- Insulates the welded tabs at one end of a battery string from the metal case, and takes up differences in cell length.
- The string: nine cells, 33.4 mm across, 34 mm apart. Its tabs form a strip 282 × 10 mm.
- Gap between tabs and case: 2 mm.
- Measured from the string's middle, two leads leave 136 mm along it, through an 8 mm hole in the case. This happens at one end of the cells only.
- The next string is 30 mm away. At the front, cells may vent gas between the strings, and that way must stay open. At the rear, where the leads leave, silicone is poured round the cells and pads.
- 18 a year: nine strings, both ends.

Soft foam does both jobs: it insulates, and it gives. I take 3 mm sheet, squeezed to 2 in the gap, so it stays pressed on the tabs even where a cell is a little short.

The pad is 290 × 16 mm. That covers the tab strip with 4 mm to spare at each end and 3 along each side, and leaves 14 mm to the next pad: open for gas at the front, filled with silicone at the rear.

An 8 mm hole, 136 mm from the middle, passes the leads, with 5 mm of foam left beyond it. Only the nine rear pads have it. At the front it would bare an 8 mm round of live tab, 2 mm from solid metal, where a loose scrap of wire could short the cells. So the nine front pads are cut without the hole. The program draws the rear pad, or the front one if REAR is set to False. If two are mixed up it shows, as the leads can't pass a plain pad. Laser cutting suits so few, and the corners are rounded at 3 mm.

The part in FreeCAD (millimetres):

```python
"""Cell pad. The string's leads pass through the rear pad's hole; the front pad is plain."""

import FreeCAD as App
import Part
from FreeCAD import Vector

CELL_STEP = 34
SERIES = 9
CELL_PAD = (290, 16, 3)
LEAD_HOLE_D = 8
REAR = True  # False for the nine front pads

STRING_END = (SERIES - 1) * CELL_STEP / 2  # its last cell, behind which the leads leave
size = CELL_PAD
corner = 3
holes = [Vector(STRING_END, 0, 0)] if REAR else []  # at the front a hole would bare live tab
hole_d = LEAD_HOLE_D

plate = Part.makeBox(size[0], size[1], size[2], Vector(-size[0] / 2, -size[1] / 2, 0))
upright = [e for e in plate.Edges if e.BoundBox.ZLength > size[2] / 2]
plate = plate.makeFillet(corner, upright)
for place in holes:
    plate = plate.cut(Part.makeCylinder(hole_d / 2, size[2], place))

result = plate
Part.show(result)
```
